This is the painted cover over a show figure's back. We need three a year, and it comes off for service.

Datum: the waist pivot; x sideways, y to the rear, z up.
- Front shell: it ends at y = -1. Its inside half-width there is 178 mm at z = 130, 181 at 230 and 188 at 375, and it closes over the shoulders at z = 440. The joint should look even.
- Stay: 3.5 mm tapping screws at x = ±60, z = 183 and x = ±90, z = 320, on posts that end about 109 and 107 mm behind the pivot.
- Hoses and boards inside reach about 95 mm back, up to z = 240.
- Shoulders: drives leave sideways at z = 330, and need 45 mm above and 70 mm below at the shell's side.
- Neck: keep 60 mm free to each side above z = 410.
- Waist: nothing below z = 55.

A large, light, smooth cover in threes points to vacuum forming: one pattern serves every figure, and ABS takes paint well. The finished wall is 2.4 mm.

The whole shell pulls off its pattern straight to the rear. Its sides lean in by 7 in 100, about 4 degrees, so it releases. Inside it is up to 114 mm deep, which clears the hoses. The width follows the front shell's figures, and the edge stops at y = 1, leaving an even 2 mm gap.

All openings are routed afterwards along one trim line. At the sides it cuts back to about x = 158 for the shoulders. At the seam this leaves roughly 65 mm above and 78 mm below their axis. A notch from z = 396 upward frees the neck, with 40 mm corner radii against cracks.

Four 4 mm holes, drilled square to the surface, take the screws.

The model, in build123d:

```python
"""Back shell."""

import math
from bisect import bisect
from collections import namedtuple
from functools import cache
from itertools import accumulate
from build123d import *

X, Y, Z = Vector(1, 0, 0), Vector(0, 1, 0), Vector(0, 0, 1)
BOTH = (1, -1)
CLEAR = {2: 2.4, 2.5: 2.9, 3: 3.4, 4: 4.5, 5: 5.5, 6: 6.6, 8: 9, 10: 11}  # ISO 273 medium
LEAD_IN = 0.3
WALL = 2.4
PLATE_T = 1.21
BOND = 0.16
CHEST_ROWS = [(10, 150, 124, 2.4), (60, 168, 136, 2.6), (130, 178, 139, 2.8), (195, 180, 138, 2.8), (230, 181, 149, 2.8), (275, 183, 152, 2.7),
              (330, 186, 138, 2.7), (375, 188, 110, 2.8), (405, 187, 80, 3), (424, 160, 52, 3), (436, 110, 28, 2.6), (440, 62, 14, 2.2)]
BACK_ROWS = [(40, 164, 96, 3.2), (130, 178, 106, 3.4), (230, 181, 114, 3.3), (300, 184, 114, 3), (365, 188, 98, 2.9), (405, 187, 70, 3),
             (424, 160, 46, 3), (436, 110, 26, 2.6), (440, 62, 14, 2.2)]
PELVIS_ROWS = [(-68, 150, 98, 2), (-20, 178, 122, 2.1), (25, 198, 134, 2.3), (70, 208, 140, 2.5), (110, 204, 140, 2.5), (135, 200, 134, 2.6), (165, 184, 118, 2.6)]
SEAT_ROWS = [(-40, 170, 100, 2.4), (25, 198, 124, 2.6), (70, 208, 130, 2.7), (110, 204, 130, 2.7), (135, 200, 128, 2.7), (165, 184, 120, 2.7)]
SEAM = 1  # half the gap between a front and a back shell
BACK_TRIM = [(70, 76, 60), (210, 60), (210, 240), (159, 262, 30), (157, 372, 30), (210, 412), (210, 460), (84, 460), (78, 396, 40)]
V_RIDGE = (18, 70, 115, 5)  # height in the middle, rise, half span, how far it stands out
BELLY = (196, 116, 92)
RIM = 13
TRIM_SCREWS = {"collar": [(34, 348), (140, 284), (140, 376)], "lens": [(64, BELLY[2] + s * 22) for s in BOTH]}  # the left half's
CHEST_MOUNTS = [(s * x, z) for s in BOTH for x, z in ((112, 160), (58, 268))]
BACK_MOUNTS = [(s * x, z) for s in BOTH for x, z in ((60, 183), (90, 320))]
PELVIS_MOUNTS = [(s * x, z) for s in BOTH for x, z in ((120, 50), (24, 95))]
SEAT_MOUNTS = [(s * x, z) for s in BOTH for x, z in ((120, 45), (120, 110))]
Greave = namedtuple("Greave", "z lean radius flank rows trim plate rivets mounts side_plates")
GREAVE_BACK, GREAVE_INNER = 55, -58
GREAVES = {  # rows: height, reach of the inner wing, flare of the cuff
    "thigh": Greave(384, 3, 62, 62, [(-10, 64, 0), (90, 68, 0), (220, 78, 0), (320, 84, 0), (362, 86, 3)],
                    [(62, -14, 7), (112, 190), (85, 352, 5), (-110, 340), (-110, 130), (-34, 70, 60), (24, 48, 50)],
                    [(2, 84, 30), (34, 110, 60), (52, 250, 120), (46, 304, 22), (-4, 300, 56), (-54, 232, 80), (-52, 130, 70), (-34, 88, 30)],
                    [(36, 272), (-38, 226), (-28, 112), (18, 116)], (145, 240),
                    [[(26, 26, 3), (88, 136, 6), (90, 250, 3), (36, 128, 20)]]),
    "shin": Greave(10, 0, 56, 72, [(-10, 68, 8), (12, 66, 6), (48, 60, 0), (200, 65, 0), (290, 67, 0), (360, 69, 0)],
                   [(-95, 0), (72, 0, 6), (68, 50, 40), (90, 230), (74, 300, 40), (56, 356, 8), (22, 308, 50), (-25, 292, 60), (-95, 302)],
                   [(-30, 62, 22), (34, 62, 22), (48, 170, 150), (46, 278, 22), (0, 276, 40), (-50, 200, 70), (-48, 110, 120)],
                   [(32, 252), (-36, 190), (-24, 82), (24, 82)], (125, 220),
                   [[(14, 236, 4), (64, 206, 4), (56, 282, 20), (18, 322, 4)], [(14, 80, 4), (44, 70, 4), (66, 196, 4), (14, 226, 4)]]),
}
SHOE_ROWS = [(-218, 22, 20, 2.2), (-208, 44, 34, 2.5), (-180, 62, 46, 2.8), (-140, 69, 62, 2.7), (-95, 72, 100, 2.5), (-50, 74, 122, 2.8),
             (10, 75, 124, 3.2), (55, 70, 118, 3), (82, 54, 100, 2.8), (94, 26, 64, 2.4)]  # y, half width, height, fullness


def rounded(corners):
    """A face from corners (u, v) or (u, v, radius)."""
    points, runs = [Vector(*c[:2]) for c in corners], []
    for k, (corner, p) in enumerate(zip(corners, points)):
        a, b = (points[k - 1] - p).normalized(), (points[(k + 1) % len(points)] - p).normalized()
        radius, half = corner[2] if len(corner) > 2 else 0, math.radians(a.get_angle(b)) / 2
        back = radius / math.tan(half)
        runs.append((p + a * back, p + (a + b).normalized() * (radius / math.sin(half) - radius), p + b * back) if radius else (p,))
    edges = []
    for run, following in zip(runs, runs[1:] + runs[:1]):
        edges += [Edge.make_three_point_arc(*run)] if len(run) == 3 else []
        edges += [Edge.make_line(run[-1], following[0])] if (run[-1] - following[0]).length > 1e-6 else []
    return Face(Wire(edges))


def symmetric(corners):
    """A face from its half at positive u."""
    return rounded([*corners, *((-c[0], *c[1:]) for c in reversed(corners))])


def oval(width, height, v=0):
    return Face(Wire([Edge.make_ellipse(width / 2, height / 2, Plane((0, v, 0)))]))


def polar(radius, angle):
    return radius * math.cos(math.radians(angle)), radius * math.sin(math.radians(angle))


def prism(axis, face, a, b):
    """A face drawn in (y, z), (x, z) or (x, y), drawn out along "x", "y" or "z" from a to b."""
    plane, way = {"x": (Plane.YZ, X), "y": (Plane.XZ, Y), "z": (Plane.XY, Z)}[axis]
    return Solid.extrude(Pos(way * a) * (plane * face), way * (b - a))


def cut(axis, face, a=-500, b=500):
    add(prism(axis, face, a, b), mode=Mode.SUBTRACT)


def turned(*profile):
    """A solid of revolution about z from corners (radius, z)."""
    return Solid.revolve(Plane.XZ * rounded(profile), 360, Axis.Z)


def spot(point, z=Z, x=None):
    return Plane(origin=point, z_dir=z, x_dir=x).location


def sink(kind, points, along, d, depth, pitch=0):
    """Holes that start at points and run along a direction. A seat is reamed, and has a flat floor."""
    core, deeper = {"tap": (d - pitch, 3 * pitch), "ream": (d - 0.1, 1), "seat": (d - 0.2, 0.5)}.get(kind, (d, 0))
    depth -= deeper * (kind == "seat")
    mouth = [(d / 2 + LEAD_IN, -0.5), (d / 2 + LEAD_IN, 0), (d / 2, LEAD_IN)] if kind in ("ream", "seat") and d >= 4 else [(d / 2, -0.5)]
    pilot = [(core / 2, depth), (core / 2, depth + deeper)] if deeper else []
    tool = turned((0, -0.5), *mouth, (d / 2, depth), *pilot, (0, depth + deeper + 0.3 * core * (kind not in ("flat", "seat"))))
    add([spot(p, along) * tool for p in points], mode=Mode.SUBTRACT)


def drill(points, along, d, depth):
    sink("drill", points, along, d, depth)


def even(rows, count=24):
    """Rows at even steps, on curves that pass through the given ones and never overshoot."""
    steps = [math.hypot(b[0] - a[0], max(abs(v - u) for u, v in zip(a[1:], b[1:]))) for a, b in zip(rows, rows[1:])]
    rates = [[(v - u) / h for u, v in zip(a, b)] for a, b, h in zip(rows, rows[1:], steps)]
    slopes = [rates[0], *([2 * p * q / (p + q) if p * q > 0 else 0 for p, q in zip(a, b)] for a, b in zip(rates, rates[1:])), rates[-1]]
    starts, out = [0, *accumulate(steps)], []
    for i in range(count):
        s = i * starts[-1] / (count - 1)
        k = min(bisect(starts, s), len(steps)) - 1
        t, h = (s - starts[k]) / steps[k], steps[k]
        out.append([(1 + 2 * t) * (1 - t) ** 2 * a + t * (1 - t) ** 2 * h * p + t * t * (3 - 2 * t) * b + t * t * (t - 1) * h * q
                    for a, b, p, q in zip(rows[k], rows[k + 1], slopes[k], slopes[k + 1])])
    return out


def arch(half, height, fullness, lean=0.0, count=20):
    """Points (across, up) at even steps over a half oval whose sides lean in."""
    fine = []
    for k in range(401):
        c, rise = math.cos(k * math.pi / 400), math.sin(k * math.pi / 400) ** (2 / fullness) if 0 < k < 400 else 0
        fine.append(complex((half - lean * height * rise) * math.copysign(abs(c) ** (2 / fullness), c), height * rise))
    run = [0, *accumulate(abs(b - a) for a, b in zip(fine, fine[1:]))]
    spots = [(bisect(run, s) - 1, s) for s in (run[-1] * k / count for k in range(1, count))]
    points = [fine[0], *(fine[i] + (fine[i + 1] - fine[i]) * (s - run[i]) / (run[i + 1] - run[i]) for i, s in spots), fine[-1]]
    return [(p.real, p.imag) for p in points]


def bow(points):
    """A spline, closed by its chord."""
    points = [Vector(p) for p in points]
    ends = [points[1] - points[0], points[-1] - points[-2]]
    return Wire([Edge.make_spline(points, ends, parameters=list(range(len(points))), scale=False), Edge.make_line(points[-1], points[0])])


def v_ridge(x, z):
    low, rise, span, height = V_RIDGE
    line = low + rise * math.sin(min(abs(x) / span, 1) * math.pi / 2) ** 2
    return height * math.exp(-((z - line) / 20) ** 2)


def greave_section(g, z, wing, flare):
    """Inner wing, round front and flat outer flank of a left leg shell."""
    radius = g.radius + flare
    front = [Vector(*polar(radius, GREAVE_INNER + (g.flank - GREAVE_INNER) * k / 10 - 90)) for k in range(11)]
    end, knee = Vector(-wing, GREAVE_BACK), front[0] - Vector(*polar(0.9 * (wing + front[0].X), GREAVE_INNER))
    inner = Edge.make_bezier(end, knee, front[0])
    flank = Vector(*polar((GREAVE_BACK - front[-1].Y) / math.sin(math.radians(g.flank)), g.flank))
    return [(p.X, p.Y, z) for p in [*(inner @ (k / 7) for k in range(7)), *front, *(front[-1] + flank * k / 6 for k in range(1, 7))]]


@cache
def sections(name):
    """The sections of the pattern over which a shell is formed."""
    if name in GREAVES:
        return [greave_section(GREAVES[name], *row) for row in even(GREAVES[name].rows)]
    rows, way = {"chest": (CHEST_ROWS, -1), "back": (BACK_ROWS, 1), "pelvis": (PELVIS_ROWS, -1), "seat": (SEAT_ROWS, 1)}[name]
    return [[(x, way * (y + (name == "pelvis") * v_ridge(x, z) * y / depth), z) for x, y in arch(half, depth, fullness, 0.07, 28)]
            for z, half, depth, fullness in even(rows, 36 if name in ("chest", "back") else 22)]


def skin_of(solid):
    return solid.faces().filter_by(GeomType.BSPLINE).sort_by(SortBy.AREA)[-1]


@cache
def pattern_face(name):
    return skin_of(Solid.make_loft([bow(s) for s in sections(name)]))


def hit(face, point, way):
    """Where a ray from a point inside meets a face: a place whose z points outward."""
    at, normal = max(face.find_intersection_points(Axis(point, way)), key=lambda found: found[0].dot(way))
    return spot(at, normal if normal.dot(way) > 0 else -normal)


def normal_of(place):
    return Plane(place).z_dir


@cache
def layer(name, low, high):
    """The solid between two distances from a pattern."""
    face, steps = pattern_face(name) if name != "shoe" else skin_of(shoe_body(0)), [k / 40 for k in range(41)]
    grid = [[(face.position_at(u, v), face.normal_at(u, v)) for u in steps] for v in steps]
    inner, outer = (Shell.make_loft([Wire([Edge.make_spline([p + n * off for p, n in row], parameters=steps)]) for row in grid]).face() for off in (low, high))
    rims = [Face.make_surface_from_curves(a, b) for a, b in zip(inner.edges(), outer.edges())]
    return Solid(Shell([inner, outer, *rims]))


@cache
def mounts(name):
    """Where the screws of a formed shell meet its inside."""
    if name in GREAVES:
        return [hit(pattern_face(name), (0, -4, z), way) for way in (-Y, -X) for z in GREAVES[name].mounts]
    points, way = {"chest": (CHEST_MOUNTS, -Y), "back": (BACK_MOUNTS, Y), "pelvis": (PELVIS_MOUNTS, -Y), "seat": (SEAT_MOUNTS, Y)}[name]
    return [hit(pattern_face(name), (x, 0, z), way) for x, z in points]


def screw_holes(places, wall=WALL, d=4):
    for place in places:
        drill([(place * Pos(0, 0, wall)).position], -normal_of(place), d, wall + 1)


def belly_window():
    return oval(BELLY[0] - 4 * RIM, BELLY[1] - 4 * RIM, BELLY[2])


@cache
def trim_screws(name, sides=BOTH):
    return [hit(pattern_face("chest"), (s * x, 0, z), -Y) for s in sides for x, z in TRIM_SCREWS[name]]


def on_front(g, u, z, out=0):
    """The place on a leg shell's round front that lies u along its plate from the middle."""
    way = Vector(*polar(1, math.degrees(u / (g.radius + WALL + BOND + PLATE_T / 2)) - 90))
    return spot(way * (g.radius + out) + Z * z, way)


def on_flank(g, out=0):
    """x runs back along the flank, y up, z outward."""
    way = Vector(*polar(1, g.flank - 90))
    return spot(way * (g.radius + out), way, Vector(*polar(1, g.flank)))


def side_plate_holes(corners):
    low, high = min(corners, key=lambda c: c[1]), max(corners, key=lambda c: c[1])
    middle = [sum(c[k] for c in corners) / len(corners) for k in (0, 1)]
    return [(round(0.45 * middle[0] + 0.55 * c[0]), round(0.45 * middle[1] + 0.55 * c[1])) for c in (low, high)]


def plate_screws(name):
    g = GREAVES[name]
    return [on_front(g, *p) for p in g.rivets] + [on_flank(g) * Pos(*p) for corners in g.side_plates for p in side_plate_holes(corners)]


@cache
def shoe_body(wall):
    rows, (toe, *_), (heel, *_) = even(SHOE_ROWS, 30), SHOE_ROWS[0], SHOE_ROWS[-1]
    return Solid.make_loft([bow([(x, y + wall * (toe + heel - 2 * y) / (heel - toe), z - 2 - wall) for x, z in arch(half - wall, height + 2 - 0.3 * wall, fullness)])
                            for y, half, height, fullness in rows])


name = "back"
outline = symmetric(BACK_TRIM)
y0 = SEAM
y1 = 200

with BuildPart() as shell:
    add(layer(name, 0, WALL))
    add(prism("y", outline, y0, y1), mode=Mode.INTERSECT)
    if name == "chest":
        cut("y", belly_window())
        screw_holes(trim_screws("collar") + trim_screws("lens"), d=CLEAR[3])
    screw_holes(mounts(name))
    if name in GREAVES:
        screw_holes(plate_screws(name), d=CLEAR[3])

result = shell.part
```
